- This piece closes the rear of a small tilting camera head and carries away the sensor's 0.5 W.
- Datum: the tilt axis at mid-width. The front half ends in the upright plane through it: 16.6 mm wide, 18.4 mm high, 3.4 mm corners.
- The sensor board is 8.6 mm wide and 7.3 mm high, centred on the datum. Its rear face lies 2 mm behind the axis. A soft 8 × 6 mm gap pad, 1 mm thick and 3 W/mK, sticks to it and works best squeezed to 0.7 mm.
- Half-seats for a 10 mm motor, 4.6 to 8.2 mm left, and a 4 × 2 mm bearing, 5.3 to 7.3 mm right. The motor's fixed hub, 7 mm across, leaves through the left side; a 1.48 mm pin enters the bearing from the right.
- Two 1.4 mm screws with 2.7 mm heads enter from behind: 5.2 right and 6.1 down; 1.9 left and 6.2 up. Their heads seat 1 mm behind the axis.
- A ribbon 5.4 mm wide leaves 4 mm below the axis, centred 0.6 mm left.
- The head swings through 200 degrees; a wall stands 13.1 mm behind the axis.
- Outdoor air up to 40 °C. 100,000 a year.

Half a watt in a closed head needs a way out, so the back is aluminium A380. Die casting suits the volume and forms the 1 mm wall, seats, screw wells and ribbon slot in one draw.

Two ribs, 6.8 × 1.2 mm, end 2.7 mm behind the axis and squeeze the pad to 0.7 mm. They touch 15.7 mm², so the pad costs 0.5 × 0.0007 / (3 × 15.7e-6) ≈ 7 K. Narrow ribs squeeze a soft pad with little force on the sensor.

Without a recess, the upper screw boss would touch the sensor board's top edge, and the bearing's saddle would clear its side by only 0.05 mm. So the casting has a recess round the board, 8.9 × 7.7 mm at its floor and 2.3 mm deep from the front plane. That gives 0.15 mm at the sides and 0.2 mm above and below, and leaves over 0.6 mm of metal beside the bearing.

The outside is round about a line near the tilt axis and ends 8.7 mm behind it. That leaves about 4 mm to the wall for the ribbon. The ribbon's slot widens outward and is about 6.3 × 1.4 mm in the wall, which leaves room for sealant to keep the ribbon off the metal.

Walls have 2 degrees of draft or more. The bearing seat's two end faces have it too, since square ones would lie parallel to the draw and drag on the die. They open toward the front, so the seat is 2.1 mm wide at its bottom and 2.25 mm at the front plane. The two 1.7 mm screw holes are drilled afterwards through 1 mm seats.

The part in CadQuery (millimetres):

```python
"""Camera back."""

import math

import cadquery as cq

WALL = 1.0
CLEAR_D = 1.7
WELL_D = 3.0
BEARING_D, BEARING_W = 4, 2  # 681X
CAMERA_W, CAMERA_R = 16.6, 9.2
CAMERA_SCREWS, CAMERA_SEAT_Y = [(-5.2, -6.1), (1.9, 6.2)], 1.0
MODULE_BACK_Y, CAMERA_PAD = 2, (8, 6, 0.7)  # the sensor's heat goes into the cast back through a pad of 1 mm, drawn as squeezed
BOARD_RECESS = (8.9, 7.7, 2.3)  # round the sensor's board of 8.6 x 7.3: width and height at the floor, depth
TILT_MOTOR_D = 10
TILT_MOTOR_X = (4.6, 8.2)
PIVOT_X = -7.3
RIBBON_MID = 0.6
RIBBON_W = 5.4
RIBBON_EXIT_Z = -4


def along_y(x, z, y0, y1, d0, d1=None):
    """A round body, d0 across at y0 and d1 at y1."""
    base, way = cq.Vector(x, y0, z), cq.Vector(0, 1, 0)
    if d1:
        return cq.Workplane(obj=cq.Solid.makeCone(d0 / 2, d1 / 2, y1 - y0, base, way))
    return cq.Workplane(obj=cq.Solid.makeCylinder(d0 / 2, y1 - y0, base, way))


def along_x(y, z, x0, x1, d):
    return cq.Workplane("YZ", origin=(x0, y, z)).circle(d / 2).extrude(x1 - x0)


def flared_block(x, y0, y1, width, height, angle):
    """A block of width (x) by height (z) at y0 that opens by the angle on each side toward y1."""
    grow = 2 * abs(y1 - y0) * math.tan(math.radians(angle))
    return (
        cq.Workplane("ZX", origin=(x, y0, 0))
        .rect(height, width)
        .workplane(offset=y1 - y0)
        .rect(height + grow, width + grow)
        .loft()
    )


def flared_slot(x, z, y0, y1, length, width, angle):
    """A slot, long in x, that opens by the angle on each side toward y1."""
    grow = 2 * abs(y1 - y0) * math.tan(math.radians(angle))
    return (
        cq.Workplane("ZX", origin=(x, y0, z))
        .slot2D(length, width, 90)
        .workplane(offset=y1 - y0)
        .slot2D(length + grow, width + grow, 90)
        .loft()
    )


def camera_body(depth):
    """The housing's back, that far under its skin. It parts on the tilt axis."""
    reach = CAMERA_R + 1 - depth
    return (
        cq.Workplane("ZX")
        .sketch()
        .rect(2 * (CAMERA_R - depth), CAMERA_W - 2 * depth)
        .vertices()
        .fillet(3.4 - depth)
        .finalize()
        .extrude(reach, taper=2 + depth)
        .intersect(along_x(-0.8, 0, -12, 12, 2 * (CAMERA_R + 0.3 - depth)))
    )


def bearing_seat():
    """Its end faces open toward the front by 2 degrees, for the draw."""
    y0 = BEARING_D / 2 + 0.1
    return flared_block(
        PIVOT_X + BEARING_W / 2, y0, y0 - (BEARING_D / 2 + 1), BEARING_W + 0.1, BEARING_D + 1, 2
    ).intersect(along_x(0, 0, PIVOT_X - 1, PIVOT_X + BEARING_W + 1, BEARING_D + 0.1))


def camera_seats():
    """Seats of the tilt motor and of the pivot bearing, half in each housing half."""
    return [along_x(0, 0, TILT_MOTOR_X[0] - 0.1, 10, TILT_MOTOR_D + 0.1), bearing_seat(), along_x(0, 0, -10, -4, 3.0)]


def bearing_saddle():
    return flared_block(PIVOT_X + BEARING_W + 0.85 - 3.5 / 2, 0, 9, 3.5, BEARING_D + 1.9, 3)


def camera_wells():
    return [along_y(x, z, CAMERA_SEAT_Y, 10, WELL_D - 0.1, WELL_D + 0.7) for x, z in CAMERA_SCREWS]


def ribbon_slot():
    return flared_slot(RIBBON_MID, RIBBON_EXIT_Z, 3, 10, RIBBON_W + 0.6, 1.1, 2)


def board_recess():
    """It keeps the screw bosses and the bearing's saddle off the sensor's board."""
    width, height, depth = BOARD_RECESS
    return flared_block(0, depth, -1, width, height, 2)


def camera_casting():
    """The back as it leaves the die. Two ribs press the pad on the sensor's board."""
    back = camera_body(0).cut(camera_body(WALL))
    inside = camera_body(WALL / 2)
    for z in (0, -3):  # the saddle runs into the lower boss
        back = back.union(bearing_saddle().translate((0, 0, z)).intersect(inside))
    for x, z in CAMERA_SCREWS:
        back = back.union(along_y(x, z, 0, 9, 4.9, 5.8).intersect(inside))
    rib_y = MODULE_BACK_Y + CAMERA_PAD[2]
    for z in (-1.5, 1.7):
        rib = flared_slot(0, z, rib_y, rib_y + 7, CAMERA_PAD[0] - 1.2, 1.2, 2.5)
        back = back.union(rib.intersect(inside))
    for tool in [*camera_seats(), *camera_wells(), ribbon_slot(), board_recess()]:
        back = back.cut(tool)
    return back


back = camera_casting()
for x, z in CAMERA_SCREWS:
    back = back.cut(along_y(x, z, -1, 2, CLEAR_D))

result = back
```
